A servo motor stands on top of a slim hip drive, beside the patient's waist. Design one half of its cover; a mirrored half meets it at the drive's mid-plane.

Datum: the motor's axis and its mounting face. The motor is 48 mm in diameter and rises 56 mm. Its cable leaves to the rear, 10 mm above the face, through an 11 mm boss that ends 25 mm from the axis. Below the face is a round mount, 46 mm across and 34 high. Its foot is a flange 30 mm wide and 6 high, from 34 mm ahead of the axis to 39 behind, with the heads of four M4 cap screws on it. Below that, two side plates have their outer faces 18.4 mm from the mid-plane and their front edges 34 mm ahead of the axis. To the rear they run on to an end block, which stands between them from 42 mm behind the axis. M3 screws through these plates can also hold the cover: one 31 mm ahead and 67 below, one 36 behind and 51 below.

The motor needs air, and fingers must stay out. Keep within 35 mm of the mid-plane. It gets knocks and wiping, no other load. 200 a year.

A mould would not pay for 200 halves a year, so this is sintered in PA12. That also allows a rounded shell with slots and no draft.

The wall is 2 mm. The shell reaches 27.5 mm from the mid-plane, which leaves 1.5 mm beside the motor, and its crown closes 4 mm above the motor's end. It narrows downward into a flat skirt that laps the outside of the side plate, where the two M3 screws pass through it. The existing screws therefore hold the cover, with no bosses of its own.

Ten slots, 2.6 mm wide at 9 mm pitch, let warm air out and are too narrow for a finger. The cable leaves through a 15 mm hole, half in each cover half, so both halves close round a cable that is already on the motor. Each half stops 0.1 mm short of the mid-plane. Sintering holds only about 0.3 mm, so a large half can still reach 0.2 mm past it and keep the skirts off the plates. Its joint edge is then rubbed down on abrasive paper until both skirts seat.

The model, in build123d:

```python
"""Hip cap left half. x runs from the drive's mid-plane, y to the rear and z up; the motor's axis stands at y = 62, and its mounting face lies at z = 186."""

import math
from functools import cache
from build123d import *

HIP_RANGE = (-20, 135)
KNEE_RANGE = (0, 130)
CLEAR = {3: 3.4, 4: 4.5, 5: 5.5, 6: 6.6, 8: 9}
FRAME_HALF = 15
FRAME_IN = 28
FRAME_OUT = 101
FRAME_TOP = 152
SCREW_Y = 62
PLATE_SCREWS = [(31, 78), (31, 119), (98, 135), (98, 119), (98, 60), (98, 4)]
MOUNT_HEIGHT = 34
MOTOR_Z = FRAME_TOP + MOUNT_HEIGHT
MOTOR_OUTLET = 10
PLATE_T = 3.42
PLATE_FACE = FRAME_HALF + PLATE_T
DRIVE = {"hip": {"crank": 45, "start": 20, "link": 100, "bow": 4, "shift": (0, 0), "range": HIP_RANGE, "out": 1, "sensor": 35, "outlet": 1, "cap screws": (1, 2)},
         "knee": {"crank": 54, "start": 40, "link": 145.5, "bow": 0, "shift": (18, 49), "range": KNEE_RANGE, "out": -1, "sensor": 58, "outlet": -1, "cap screws": (2, 3)}}
CAP_WALL = 2
SKIRT_IN, SKIRT_OUT, SKIRT_TOP = FRAME_IN - 2.3, FRAME_OUT + 2.3, 166
CAP_ROWS = {"hip": [(130, 19, 52, 72, 8), (150, 25.8, 35, 89, 21), (172, 27.5, 28, 96, 22), (192, 27.5, 28, 96, 22), (212, 27.5, 28, 96, 22), (232, 27.5, 28, 96, 22), (248, 27, 29, 95, 22)],
            "knee": [(130, 19, 56, 76, 8), (150, 25.8, 35, 89, 21), (174, 27.5, 28, 96, 22), (202, 27.5, 28, 96, 22), (232, 27.5, 28, 96, 22), (262, 27, 30, 94, 22), (291, 24.5, 36, 88, 20)]}
CAP_CROWN = {"hip": 8, "knee": 14}
CAP_SKIRT = {"hip": [(SKIRT_IN, 106, 2), (48, 110, 10), (SKIRT_OUT, 130, 2), (SKIRT_OUT, SKIRT_TOP, 4), (SKIRT_IN, SKIRT_TOP, 4)],
             "knee": [(SKIRT_IN, 152.5), (36, 152.5, 3), (52, 126, 12), (88, 112, 8), (SKIRT_OUT, 112, 2), (SKIRT_OUT, SKIRT_TOP, 4), (SKIRT_IN, SKIRT_TOP, 4)]}
VENT_W, VENT_PITCH = 2.6, 9
CAP_VENTS = {"hip": [(37, 78, 176, 7), (46, 76, 158, 2), (54, 70, 149, 1)], "knee": [(62, 91, 176, 6), (33, 52, 176, 6), (46, 72, 236, 2)]}
WAY = {"X": Vector(1, 0, 0), "Y": Vector(0, 1, 0), "Z": Vector(0, 0, 1)}
X, Y, Z = WAY.values()


def point(axis, spot, level):
    a, b = spot[:2]
    return Vector({"X": (level, a, b), "Y": (a, level, b), "Z": (a, b, level)}[axis])


def rect(a0, a1, b0, b1, r=0):
    return [(a0, b0, r), (a1, b0, r), (a1, b1, r), (a0, b1, r)]


def sketch(axis, corners, level=0):
    """The face inside an outline with rounded corners."""
    spots, arcs = [point(axis, c, level) for c in corners], []
    for k, (here, corner) in enumerate(zip(spots, corners)):
        back, on = (spots[k - 1] - here).normalized(), (spots[(k + 1) % len(spots)] - here).normalized()
        r, half = corner[2] if len(corner) > 2 else 0, math.radians(back.get_angle(on)) / 2
        arcs.append((here + back * (r / math.tan(half)), here + (back + on).normalized() * (r / math.sin(half) - r), here + on * (r / math.tan(half))) if r else (here,))
    edges = []
    for last, arc in zip([arcs[-1], *arcs], arcs):
        if (arc[0] - last[-1]).length > 1e-6:
            edges.append(Edge.make_line(last[-1], arc[0]))
        if len(arc) == 3:
            edges.append(Edge.make_three_point_arc(*arc))
    return Face(Wire(edges))


def pad(axis, corners, start, end, mode=Mode.ADD):
    extrude(sketch(axis, corners, min(start, end)), abs(end - start), dir=WAY[axis], mode=mode)


def pocket(axis, corners, start, end):
    pad(axis, corners, start, end, Mode.SUBTRACT)


def boss(axis, spots, d, start, end, mode=Mode.ADD):
    discs = [Face(Wire.make_circle(d / 2, Plane(point(axis, s, min(start, end)), z_dir=WAY[axis]))) for s in spots]
    extrude(discs, abs(end - start), dir=WAY[axis], mode=mode)


def drill(axis, spots, d, start, end):
    boss(axis, spots, d, start, end, Mode.SUBTRACT)


def cap_bulge(joint, wall):
    with BuildPart() as part:
        loft([sketch("Z", rect(wall - half, half - wall, y0 + wall, y1 - wall, r - wall), z - wall * (z == CAP_ROWS[joint][-1][0])) for z, half, y0, y1, r in CAP_ROWS[joint]])
        fillet(part.faces().sort_by(Axis.Z)[-1].edges(), CAP_CROWN[joint] - wall)
    return part.part


@cache
def cap_half(joint):
    """One half of the vented cap over a motor; its skirt laps the side plate."""
    with BuildPart() as part:
        add(cap_bulge(joint, 0))
        pad("X", CAP_SKIRT[joint], -PLATE_FACE - CAP_WALL, PLATE_FACE + CAP_WALL)
        add(cap_bulge(joint, CAP_WALL), mode=Mode.SUBTRACT)
        pocket("X", rect(SKIRT_IN + CAP_WALL, SKIRT_OUT - CAP_WALL, 90, SKIRT_TOP - CAP_WALL, 1), -PLATE_FACE, PLATE_FACE)
        if joint == "hip":
            pocket("X", rect(FRAME_OUT - 5, SKIRT_OUT + 5, 90, FRAME_TOP), -PLATE_FACE, PLATE_FACE)  # way of the plates to the end block
        split(bisect_by=Plane.YZ.offset(0.1))
        vents = [sketch("X", rect(y0, y1, z + k * VENT_PITCH, z + k * VENT_PITCH + VENT_W), 12) for y0, y1, z, count in CAP_VENTS[joint] for k in range(count)]
        extrude(vents, 20, dir=X, mode=Mode.SUBTRACT)
        drill("X", [PLATE_SCREWS[k] for k in DRIVE[joint]["cap screws"]], CLEAR[3], FRAME_HALF, 30)
        drill("Y", [(0, MOTOR_Z + MOTOR_OUTLET)], 15, SCREW_Y, SCREW_Y + 40 * DRIVE[joint]["outlet"])
    return part.part


result = cap_half('hip')
```
